Housing for the optics of a colour-measuring head that hovers over prints. Positions count from the middle of its underside.

- Lid: 170 × 90 mm outline with 7 mm corners, which the case must not exceed. Its spigot, 165.8 × 85.8 with 5.5 mm corners and 2 deep, ends 46 mm up. It has M3 threads at (±78.5, ±38.5), to be reached from below.
- Two glass windows, Ø28 × 1, at x = 0 and −52, each with a clear view of at least Ø22.
- Optics unit Ø62, 37 high, at the centre; M3 threads on Ø54 at 45°.
- Camera 32 × 40 × 26 at x = −52; M3 threads at y = ±17.
- Four M3 pillars at x = 39 and 67, y = ±26.
- Two M8×0.5 sockets in the +x end at y = ±12, height 28.
- No stray reflections; the underside passes 4 mm above the print.
- 1,000 a year.

All the optics stand on the floor of this box, so floor, window seats and lid seat should come from one piece. I mill it from 6061-T6 and anodise it black against stray light.

Walls are 3 and the floor is 2.5, enough to sink countersunk M3 heads so that nothing hangs below the underside. Each window drops into a seat 1 deep and rests on the edge of a Ø24 aperture.

The pocket is 45 deep, and its 22 mm corners do two jobs. They admit a stout cutter, and they leave metal for the lid screws. Those screws sit in 6 mm counterbores, 20.5 deep, with 1.2 of wall to the pocket. An M3×30 then reaches 30 − (46 − 20.5) = 4.5 into the lid. The rim stops at 47.8, 0.2 short of the lid, so the lid bears in the rebate alone, where its screws pull. The two sockets screw into the end wall.

CAD program (build123d, mm):

```python
"""Head case."""

import math
from dataclasses import dataclass
from build123d import *

BREAK = 0.3  # cut edges that a hand meets
PIN_TRAVEL = 2  # of a dowel along its slot
PITCH = {2: 0.4, 2.5: 0.45, 3: 0.5, 4: 0.7, 5: 0.8, 6: 1, 8: 1.25}
CLEAR = {2: 2.4, 2.5: 2.8, 3: 3.4, 4: 4.5, 5: 5.5, 6: 6.6, 8: 9}
AIR = 0.5


def paired(*points):
    return tuple((x, y * side) for x, y in points for side in (1, -1))


TICK = (5.5, 1, 0.4)  # the zero marks beside the seams: length, width, depth
HEAD = (170, 90, 48)
HEAD_CORNER = 7
CASE_EDGE = 1
CASE_SCREW_SEAT = 20.5
HEAD_WALL, HEAD_FLOOR, HEAD_REBATE, POCKET_CORNER = 3, 2.5, 2, 22
LID_RELIEF = 0.2  # over the case's rim: the lid seats in the rebate alone, where its screws pull
CASE_RIM = HEAD[2] - LID_RELIEF
HEAD_SCREWS = paired((78.5, 38.5), (-78.5, 38.5))
WINDOW, APERTURE, CAMERA_X = (28, 1), 24, -52
CARRIER_CIRCLE = 54
CAMERA_HOLES = ((CAMERA_X, 17), (CAMERA_X, -17))
HEAD_BOARD_X = 53
HEAD_BOARD_HOLES = paired((14, 26), (-14, 26))
HEAD_SOCKETS = ((12, 28), (-12, 28))  # y, z in the far end


@dataclass(frozen=True)
class Seat:
    """A round pocket from top down to bottom, opened out from the diameter that was there."""
    d: float
    top: float
    bottom: float
    was: float = 0
    at: tuple = (0, 0)
    fit: bool = False  # H7
    lead: float = 0


@dataclass(frozen=True)
class Rebate:
    """A round step outside diameter d."""
    d: float
    top: float
    bottom: float
    at: tuple = (0, 0)


@dataclass(frozen=True)
class Holes:
    """Holes that go down from points (x, y, z), to depth at full diameter."""
    at: tuple
    d: float
    depth: float
    thread: float = 0  # tapped so deep; d is then the thread
    fine: float = 0  # pitch, if not coarse
    reamed: bool = False
    flat: bool = False  # counterbore or spot face
    sink: float = 0

    pitch = property(lambda h: h.fine or PITCH[h.d])
    drill = property(lambda h: h.d - h.pitch if h.thread else h.d - 0.2 * h.reamed)


@dataclass(frozen=True)
class PinSlot:
    """An H7 slot along x for a dowel that only clocks its piece."""
    at: tuple
    d: float
    top: float
    bottom: float


@dataclass(frozen=True)
class Mark:
    """A zero mark, engraved with a 90 degree point: it runs the way given, out over an edge at x, y."""
    at: tuple
    top: float
    way: tuple

    def along(self, distance):
        return Vector(*self.at, self.top - TICK[2]) + Vector(self.way) * distance


def polar(d, angles, z=0, at=(0, 0)):
    return tuple((at[0] + d / 2 * math.cos(math.radians(a)), at[1] + d / 2 * math.sin(math.radians(a)), z) for a in angles)


def level(points, z):
    return tuple((p[0], p[1], z) for p in points)


def countersunk(at, d, depth):
    return Holes(at, CLEAR[d], depth, sink=2.24 * d)


def revolved(*outline):
    """The solid of an outline of (diameter, z) about z."""
    return Solid.revolve(Face(Wire.make_polygon([(d / 2, 0, z) for d, z in outline])), 360, Axis.Z)


def ring(outside, inside, low, high):
    return revolved((inside, low), (outside, low), (outside, high), (inside, high))


def cutters(cut):
    if isinstance(cut, Seat):
        mouth = [(cut.d, cut.top - cut.lead), (cut.d + 2 * cut.lead + 0.2, cut.top + 0.1)] if cut.lead else [(cut.d, cut.top + 0.1)]
        return [Pos(*cut.at) * revolved((0, cut.bottom), (cut.d, cut.bottom), *mouth, (0, cut.top + 0.1))]
    if isinstance(cut, Rebate):
        return [Pos(*cut.at) * ring(cut.d + 12, cut.d, cut.bottom, cut.top + 2)]
    if isinstance(cut, PinSlot):
        with BuildSketch(Plane((*cut.at, cut.bottom))) as slot:
            SlotCenterToCenter(PIN_TRAVEL, cut.d)
        return [Solid.extrude(slot.sketch.face(), (0, 0, cut.top - cut.bottom + 0.1))]
    if isinstance(cut, Mark):
        start, side, up = cut.along(-TICK[0]), Vector(-cut.way[1], cut.way[0]), Vector(0, 0, 1)
        vee = Face(Wire.make_polygon([start, start + up + side, start + up - side]))
        return [Solid.extrude(vee, cut.along(AIR) - start) + Pos(start) * revolved((0, 0), (2, 1), (0, 1))]
    outline = [(0, -cut.depth - (0 if cut.flat else 0.18 * cut.drill)), (cut.drill, -cut.depth)]
    if cut.drill < cut.d:
        full = cut.thread or cut.depth - 0.6
        outline += [(cut.drill, -full), (cut.d, -full)]
    outline += [(cut.d, (cut.d - cut.sink) / 2), (cut.sink + 1, 0.5)] if cut.sink else [(cut.d, 0.5)]
    return [Pos(*p) * revolved(*outline, (0, 0.5)) for p in cut.at]


def machine(*sides):
    """Cuts the features of each side, a plane and its list, from the part being built."""
    for plane, cuts in sides:
        for cut in cuts:
            add([plane * c for c in cutters(cut)], mode=Mode.SUBTRACT)


TOP, UNDER = Plane.XY, Plane((0, 0, 0), (1, 0, 0), (0, 0, -1))
ALONG_X = Plane.YZ
CARRIER_ANGLES = (45, 135, 225, 315)
PILLAR_PLACES = tuple((HEAD_BOARD_X + x, y) for x, y in HEAD_BOARD_HOLES)
FLOOR_SCREWS = polar(CARRIER_CIRCLE, CARRIER_ANGLES) + level(CAMERA_HOLES + PILLAR_PLACES, 0)
REBATE = (HEAD[0] - 4, HEAD[1] - 4, HEAD_CORNER - 1.5)
POCKET = (HEAD[0] - 2 * HEAD_WALL, HEAD[1] - 2 * HEAD_WALL, POCKET_CORNER)
CASE_CUTS = [
    (TOP, [*(Seat(WINDOW[0] + 0.2, HEAD_FLOOR, HEAD_FLOOR - WINDOW[1], at=(x, 0)) for x in (0, CAMERA_X)),
           *(Seat(APERTURE, HEAD_FLOOR - WINDOW[1], -0.5, at=(x, 0)) for x in (0, CAMERA_X)),
           Holes(level(HEAD_SCREWS, HEAD[2] - HEAD_REBATE), CLEAR[3], HEAD[2] - HEAD_REBATE - CASE_SCREW_SEAT + 0.5)]),
    (UNDER, [countersunk(FLOOR_SCREWS, 3, HEAD_FLOOR + 0.3), Holes(level(HEAD_SCREWS, 0), 6, CASE_SCREW_SEAT, flat=True)]),
    (ALONG_X, [Holes(level(HEAD_SOCKETS, HEAD[0] / 2), 8, 7, 5.5, fine=0.5)])]

with BuildPart() as case:
    with BuildSketch():
        RectangleRounded(*HEAD[:2], HEAD_CORNER)
    extrude(amount=CASE_RIM)
    chamfer(case.edges().group_by(Axis.Z)[0], CASE_EDGE)
    chamfer(case.edges().group_by(Axis.Z)[-1], BREAK)
    for sizes, depth in ((REBATE, HEAD_REBATE), (POCKET, HEAD[2] - HEAD_FLOOR)):
        with BuildSketch(Plane.XY.offset(HEAD[2])):
            RectangleRounded(*sizes)
        extrude(amount=-depth, mode=Mode.SUBTRACT)
    machine(*CASE_CUTS)

result = case.part
```
